The left half of a survey drone's body meets the right half on the middle plane, is bonded over internal frames and ends at a tail joint 965 mm aft of the nose; the pair is 146 mm wide and 163 mm deep at most. With positions given as mm aft of the nose / above the floor, a 22 mm tube crosses its side at 455/288.5, a 12 mm tube at 560/282 and leads within 30 × 10 mm at 490/287, while a payload bay needs 335 to 620 open below 257, and a 19 mm wide latch at height 215 reaches 22 mm forward of the tail joint. Two top hatches start at 96/242 (217 mm long, rising aft at 15°) and 839/263 (145 mm, rising forward at 8°), small fittings pass the skin on the spine (8 mm at 312 and 686, 10 mm at 408 and 892), on the belly (two 2.4 mm hoses at 158, 8 mm at 255 both 7 and 21 mm out from the middle plane, 12.6 mm at 317, 12 mm at 900) and in the side (2.2 mm screws for the hatches' catches at 92/237 and 843/258), 240 N of landing load spreads into the belly at 255, and 150 are needed yearly for outdoor use without costly moulds.

A large, smooth, thin half-body at 150 a year suits vacuum forming: one simple tool and no steel mould. ASA stands sunlight. A 2 mm sheet ends as a wall of about 1.2 mm, and the frames behind it carry the concentrated loads.

The section leans 1.5° from the middle plane, so the half leaves its tool. Its rim stops 0.08 mm short of that plane, which leaves room for glue between the halves.

A router then cuts the openings. The bay has 18 mm corners and the hatches 8.5 mm, without sharp notches. The main tube passes through a 23 mm square set on its corner, with rounded corners; this avoids a feather edge where the side curves into the shoulder. The second tube gets a 13 mm hole and the leads a 34 × 14 mm slot. The latch notch is 21 mm high and open to the tail edge. Small holes for the fittings are drilled last.

The part in FreeCAD (millimetres):

```python
"""Left shell."""

import math
import FreeCAD as App
import Part
from FreeCAD import Vector

HULL = [  # x, half width, top, bottom, fullness of the section
    (0, 0, 207, 207, 2), (10, 16, 224, 191, 2), (40, 33, 244, 178, 2.2), (100, 52, 268, 165, 2.4), (170, 64, 288, 157, 2.6),
    (240, 71, 302, 153, 2.8), (310, 73, 312, 152, 2.9), (400, 72, 315, 152, 2.9), (500, 68, 312, 153, 2.9), (600, 63, 304, 154, 2.9),
    (700, 57, 293, 157, 2.9), (840, 47, 275, 161, 2.8), (970, 39, 257, 167, 2.6), (1080, 32, 243, 173, 2.3), (1180, 28, 233, 177, 2)]
HULL_STATIONS = (0.1, 1, 3, 7, 13, 22, 35, 52, 75, 105, 140, 185, 240, 310, 400, 500, 600, 700, 800, 890, 970, 1040, 1095, 1135, 1160, 1173, 1180)
SHELL = 1.2
BOND, BUTT = 0.1, 0.08  # bond line; half of the one between the rims of two formed skins
TAIL_JOINT = 965
CORNER = 8.5  # corners of the hatch openings
X, Y, Z = Vector(1, 0, 0), Vector(0, 1, 0), Vector(0, 0, 1)
FRONT_HATCH, FRONT_HATCH_LENGTH = App.Placement(Vector(96, 0, 242), App.Rotation(Y, -15)), 217  # x runs along the sill from the end with the catches
REAR_HATCH, REAR_HATCH_LENGTH = App.Placement(Vector(839, 0, 263), App.Rotation(Y, 8) * App.Rotation(Z, 180)), 145
HATCHES = ((FRONT_HATCH, FRONT_HATCH_LENGTH, 312), (REAR_HATCH, REAR_HATCH_LENGTH, 686))  # with the x of each turn button
BAY_X, BAY_SILL, BAY_CORNER = (335, 620), 257, 18
ANTENNAS = ((408, 317), (892, 270.5))
FIN_PEG_X = 900
PITOT_HOSE_X = 158
PITOT_HOLE = 10
LEG_X = 255
LEG_SCREWS_Y = (7, 21)
RANGER_X = 317
WING = App.Placement(Vector(350, 0, 284), App.Rotation(Y, 2)) * App.Placement(Vector(-350, 0, 0), App.Rotation())  # 2 degrees of incidence
SPAR, REAR_SPAR, PLUG = (455, 8.2), (560, 5.5), (490, 8)  # x, z
SLEEVE_D = 22
REAR_SLEEVE_D = 12
TAIL_LATCH_Z = 215
KEEPER_END = 22


def block(x0, x1, y0, y1, z0, z1, at, r):
    """A block between these faces, its upright edges rounded by r."""
    solid = Part.makeBox(x1 - x0, y1 - y0, z1 - z0, Vector(x0, y0, z0))
    upright = [e for e in solid.Edges if e.BoundBox.ZLength > (z1 - z0) / 2]
    return solid.makeFillet(r, upright).transformed(at.toMatrix())


def fair(rows, t):
    """The row at t, on curves through the given rows that never overshoot them."""
    k = min(max(sum(r[0] <= t for r in rows) - 1, 0), len(rows) - 2)
    rate = lambda i: [(v - u) / (rows[i + 1][0] - rows[i][0]) for u, v in zip(rows[i], rows[i + 1])]
    slope = lambda i: [2 * p * q / (p + q) if p * q > 0 else 0 for p, q in zip(rate(max(i - 1, 0)), rate(min(i, len(rows) - 2)))]
    h = rows[k + 1][0] - rows[k][0]
    s = (t - rows[k][0]) / h
    return [(1 + 2 * s) * (1 - s) ** 2 * a + s * (1 - s) ** 2 * h * p + s * s * (3 - 2 * s) * b + s * s * (s - 1) * h * q
            for a, b, p, q in zip(rows[k], rows[k + 1], slope(k), slope(k + 1))][1:]


def hull_section(x, inset):
    """The fuselage's outline at x, moved in by inset. It leans 1.5 degrees from the middle plane, for draft."""
    rows = [(math.sqrt(r[0]), *r[1:]) for r in HULL]
    half, top, bottom, n = fair(rows, math.sqrt(x))
    rates = [(q - p) / 0.01 for p, q in zip((half, top, bottom), fair(rows, math.sqrt(x + 0.01)))]
    shift = inset * rates[0] / math.hypot(1, rates[0])
    half, top, bottom = (v + rate * shift - way * inset * math.hypot(1, rate) for v, rate, way in zip((half, top, bottom), rates, (1, 1, -1)))
    points = []
    for k in range(24):
        c, s = math.cos(math.radians(15 * k - 120)), math.sin(math.radians(15 * k - 120))
        r = (abs(c) ** n + abs(s) ** n) ** (-1 / n)
        points.append(Vector(x + shift, half * r * c, (top + bottom) / 2 + ((top - bottom) / 2 - 0.026 * half * r * abs(c)) * r * s))
    curve = Part.BSplineCurve()
    curve.interpolate(Points=points, PeriodicFlag=True, Parameters=[float(k) for k in range(25)])
    return Part.Wire([curve.toShape()])


def hull(inset=0.0):
    return Part.makeLoft([hull_section(x, inset) for x in HULL_STATIONS], True, False, False, 8)


outer = hull()
skin = max(outer.Faces, key=lambda f: f.Area)


def square_hole(d, start, inside):
    """A hole square to the skin, where the line from start to a point inside meets it."""
    line = Part.makeLine(start, inside).common(outer)
    point = min((v.Point for v in line.Vertexes), key=lambda p: (p - start).Length)
    normal = skin.normalAt(*skin.Surface.parameter(point))
    return Part.makeCylinder(d / 2, 9, point - normal * 5, normal)


def upright_hole(d, x, y, side):
    """A hole along z through the top (side 1) or the bottom (side -1)."""
    return Part.makeCylinder(d / 2, 170, Vector(x, y, 230 if side > 0 else 60))


SLEEVE_AT, REAR_SLEEVE_AT, PLUG_AT = (WING.multVec(Vector(x, 0, z)) for x, z in (SPAR, REAR_SPAR, PLUG))  # in the fuselage's frame
SIDE = App.Placement(Vector(), App.Rotation(X, 90))  # a block's y becomes height, and its z runs toward the left
ALONG_Y = App.Rotation(X, -90)


def shell_openings():
    """What the router takes out of a shell, seen from the side: the large openings, then the small ones."""
    large = [block(0, length, 0, 120, -100, 100, hatch * SIDE, CORNER) for hatch, length, _ in HATCHES]
    large.append(block(BAY_X[0], BAY_X[1], 100, BAY_SILL, -100, 100, SIDE, BAY_CORNER))
    half = (SLEEVE_D + 1) / 2  # a square on its corner leaves no feather edge in the shoulder
    small = [
        block(-half, half, -half, half, -100, 100, App.Placement(SLEEVE_AT, ALONG_Y * App.Rotation(Z, 45)), 3.5),
        Part.makeCylinder((REAR_SLEEVE_D + 1) / 2, 200, REAR_SLEEVE_AT - Y * 100, Y),
        block(-17, 17, -7, 7, -100, 100, App.Placement(PLUG_AT, ALONG_Y), 4),
        block(TAIL_JOINT - KEEPER_END - 1.5, TAIL_JOINT + 10, TAIL_LATCH_Z - 10.5, TAIL_LATCH_Z + 10.5, -100, 100, SIDE, 3.5)]
    return large + small


def shell_holes():
    """The drilled holes of the right shell."""
    holes = [square_hole(8.5, Vector(x, 0, 400), Vector(x, 0, 230)) for _, _, x in HATCHES]
    for hatch, _, _ in HATCHES:
        screw = hatch.multVec(Vector(-5, 0, -4))
        holes.append(square_hole(2.5, Vector(screw.x, 200, screw.z), screw))
    holes += [upright_hole(10.5, x, 0, 1) for x, _ in ANTENNAS]
    holes += [upright_hole(8.5, LEG_X, y, -1) for y in LEG_SCREWS_Y]
    holes += [upright_hole(PITOT_HOLE, PITOT_HOSE_X, 0, -1), upright_hole(14, RANGER_X, 0, -1), upright_hole(12.5, FIN_PEG_X, 0, -1)]
    return holes


def shell_blank():
    """Half the fuselage as formed; the halves are bonded along the middle plane"""
    half_space = Part.makeBox(TAIL_JOINT - BOND + 5, 100 - BUTT, 300, Vector(-5, BUTT, 100))
    return outer.cut(hull(SHELL)).common(half_space)


def make_right_shell():
    return shell_blank().cut(shell_openings()).cut(shell_holes())


right = make_right_shell()

result = right.mirror(Vector(0, 0, 0), Y)
Part.show(result)
```
